- Job: joins a robot's elbow to its first wrist joint, 200 a year.
- Datum: the point where the elbow's axis crosses the forearm's own axis, at right angles.
- Elbow: a turning spigot of 98 comes along the elbow's axis. Its end lies 47.5 from the datum, 12 engaged, with sixteen radial M4×16 countersunk screws at 53.5 under a rubber band of 110.5 × 118 free, stretched into a seat 1.5 deep, and a 1.5 mm O-ring in the socket's corner.
- Wrist: a socket of 70 bore, 10 deep, 88 outside, on the forearm's axis, its floor at 521; eight radial M3×12 screws at 516, and a 1.5 mm O-ring in the corner.
- Leads come in along the elbow's axis and leave toward the wrist.
- Hose clamps, bands 22 wide, at 160 and 472.
- Loads: 242 N m at the elbow, 81 N m at the wrist.
- Its weight burdens elbow and shoulder. People may be struck by the elbow end.

The leads turn a right angle inside, and weight at this distance costs torque in two joints. A hollow A356 casting over one core suits both: the core has room for the bend, and the walls can stay at 5 mm.

At the elbow a barrel of 116 takes the socket. Its far end is closed and rounded by 36, which leaves no edge to strike anyone. The tube leaves it at about 88 and tapers to 82. There the section modulus is 22,000 mm³, so even the full 242 N m gives only 11 MPa.

From 145 to 400 the tube is straight, which seats the first clamp. It then widens to 88 for the wrist, and the second clamp sits on that cylinder.

The wrist spigot is 70 across with a bore of 58, so the M3 threads go through 6 mm. At 81 N m each screw carries up to 2 × 81 / (8 × 0.035) = 579 N. The socket is milled, and the spigot turned.

The part in CadQuery (millimetres):

```python
"""Forearm."""

import math
import cadquery as cq

FOREARM = 568
FOREARM_PLANE = 66  # the forearm's axis passes so far beside the upright one on which the whole arm turns
SLIP = 0.04
BAND_T = 1.5
MARK, MARK_ANGLE, MARK_FROM = (2, 0.6), 90, 3  # two dimples face each other across a joint at its zero
RING_KEY = 1.5  # one ring screw stands so many degrees out of step and clocks the joint
SPIGOT_CHAMFER = 2.1
RING_SUNK = 0.3  # the ring screws' heads lie under the band
CLEARANCE = {2: 2.4, 2.5: 2.9, 3: 3.4, 4: 4.5, 5: 5.5, 6: 6.6, 8: 9}


class Module:
    """One size of joint. Ring screws are (thread, length)."""

    def __init__(s, d, axis, neck, blend, gap, grip, spigot, ring_screw, screws):
        s.d, s.axis, s.neck, s.blend = d, axis, neck, blend
        s.gap, s.grip = gap, grip
        s.spigot, s.ring_screw, s.screws = spigot, ring_screw, screws
        s.neck_r = s.d / 2 - 1
        s.band_r = s.neck_r - BAND_T
        s.spigot_z = -s.gap - s.grip
        s.screw_z = -s.gap - s.grip / 2


LARGE = Module(d=152, axis=90, neck=97.5, blend=10, gap=5.5, grip=14, spigot=128, ring_screw=(5, 20), screws=16)
MEDIUM = Module(d=118, axis=64, neck=72, blend=6, gap=3.5, grip=12, spigot=98, ring_screw=(4, 16), screws=16)
SMALL = Module(d=90, axis=64.5, neck=57, blend=6, gap=3.5, grip=10, spigot=70, ring_screw=(3, 12), screws=8)
FORE_LENGTH = FOREARM - SMALL.neck - SMALL.gap
FORE_D, FORE_ROOT, FORE_FLARE, FORE_WALL = 82, (100, 145), (400, 455), 5
ELBOW_MOUTH = LARGE.neck + LARGE.gap + LARGE.axis - MEDIUM.axis - FOREARM_PLANE
ELBOW_BACK, ELBOW_ROUND, ELBOW_BLEND = 60, 36, 8
FLARE_RADIUS = 150


def ring_angles(s):
    """The radial screws of a coupling."""
    return [360 * (k + 0.5) / s.screws + RING_KEY * (k == 0) for k in range(s.screws)]


def spigot_bore(s):
    """Radius inside a hollow spigot."""
    return math.floor(s.band_r - s.ring_screw[1] - 1)


def socket_cut(s):
    """What is machined away at a socket."""
    band, inner, mouth, edge = s.band_r, s.spigot / 2, -s.gap, 0.5
    return (
        cq.Workplane("XZ", origin=(0, 0, ELBOW_MOUTH))
        .polyline([
            (band, s.spigot_z), (band, mouth - edge), (band - edge, mouth),
            (inner + edge, mouth), (inner, mouth - edge), (inner, s.spigot_z),
            (0, s.spigot_z), (0, 8), (s.neck_r + s.blend, 8), (s.neck_r + s.blend, s.spigot_z),
        ])
        .close()
        .revolve(360, (0, 0, 0), (0, 1, 0))
    )


def forearm_body(wall=0, top=ELBOW_MOUTH - MEDIUM.gap, end=FORE_LENGTH):
    """The elbow's domed barrel blended into the tube, or with a wall the room inside them."""
    root, tube, wrist, barrel = FORE_ROOT[0] / 2 - wall, FORE_D / 2 - wall, SMALL.neck_r - wall, MEDIUM.neck_r - wall
    back, dome = wall - ELBOW_BACK, ELBOW_ROUND - wall
    elbow = (
        cq.Workplane("XZ")
        .moveTo(0, back)
        .lineTo(dome - barrel, back)
        .tangentArcPoint((-barrel, back + dome), relative=False)
        .lineTo(-barrel, top)
        .lineTo(0, top)
        .close()
        .revolve(360, (0, 0, 0), (0, 1, 0))
    )

    slope = math.atan2(wrist - tube, FORE_FLARE[1] - FORE_FLARE[0])
    t = FLARE_RADIUS * math.tan(slope / 2)
    du, dv = t * math.cos(slope), t * math.sin(slope)
    fore = (
        cq.Workplane("XZ")
        .moveTo(0, 0)
        .lineTo(end, 0)
        .lineTo(end, -wrist)
        .lineTo(FORE_FLARE[1] + t, -wrist)
        .tangentArcPoint((FORE_FLARE[1] - du, -wrist + dv), relative=False)
        .lineTo(FORE_FLARE[0] + du, -tube - dv)
        .tangentArcPoint((FORE_FLARE[0] - t, -tube), relative=False)
        .lineTo(FORE_ROOT[1], -tube)
        .tangentArcPoint((0, -root), relative=False)
        .close()
        .revolve(360, (0, 0, 0), (1, 0, 0))
    )

    if wall:
        return elbow.faces(">Z").edges().fillet(3).union(fore.faces(">X").edges().fillet(3))
    return elbow.union(fore).edges("%BSPLINE").fillet(ELBOW_BLEND)


def forearm_room():
    """The hollow, which narrows into the socket and the spigot"""
    land, bore, top = MEDIUM.spigot / 2 - 3, spigot_bore(SMALL), ELBOW_MOUTH + MEDIUM.spigot_z
    return (
        forearm_body(FORE_WALL, top - 5, FORE_LENGTH - 6)
        .union(cq.Workplane("XY").circle(land).extrude(top))
        .union(cq.Workplane("YZ", origin=(FORE_LENGTH - 10, 0, 0)).circle(bore).extrude(10 - SMALL.spigot_z))
    )


def socket_screw(s):
    """A countersunk hole through the band, along +x."""
    thread = s.ring_screw[0]
    r, sink = CLEARANCE[thread] / 2, round(2.24 * thread + 2 * RING_SUNK, 2) / 2
    inside, outside = s.spigot / 2 - 0.5, s.band_r + 0.3
    return (
        cq.Workplane("XZ", origin=(0, 0, ELBOW_MOUTH + s.screw_z))
        .polyline([(inside, 0), (inside, r), (s.band_r + r - sink, r), (s.band_r, sink), (outside, sink), (outside, 0)])
        .close()
        .revolve(360, (0, 0, 0), (1, 0, 0))
    )


def zero_mark(s):
    d, depth = MARK
    return (
        cq.Workplane("XZ", origin=(0, 0, ELBOW_MOUTH + s.spigot_z - MARK_FROM))
        .polyline([
            (s.neck_r + 0.3, 0), (s.neck_r + 0.3, d / 2),
            (s.neck_r - depth, d / 2), (s.neck_r - depth - 0.3 * d, 0),
        ])
        .close()
        .revolve(360, (0, 0, 0), (1, 0, 0))
        .rotate((0, 0, 0), (0, 0, 1), MARK_ANGLE)
    )


def spigot_screw(s):
    """A threaded hole through the spigot's wall, along -z."""
    outside, inside = s.spigot / 2 + 0.3, spigot_bore(s) - 0.5
    return (
        cq.Workplane("XY", origin=(FORE_LENGTH - s.screw_z, 0, -outside))
        .circle(s.ring_screw[0] / 2)
        .extrude(outside - inside)
    )


spigot = (
    cq.Workplane("YZ", origin=(FORE_LENGTH, 0, 0))
    .circle((SMALL.spigot - SLIP) / 2)
    .extrude(-SMALL.spigot_z)
    .faces(">X")
    .edges()
    .chamfer(SPIGOT_CHAMFER)
)

part = forearm_body().union(spigot).cut(forearm_room()).cut(socket_cut(MEDIUM))

for angle in ring_angles(MEDIUM):
    part = part.cut(socket_screw(MEDIUM).rotate((0, 0, 0), (0, 0, 1), angle))
part = part.cut(zero_mark(MEDIUM))
for angle in ring_angles(SMALL):
    part = part.cut(spigot_screw(SMALL).rotate((0, 0, 0), (-1, 0, 0), angle))

result = part
```
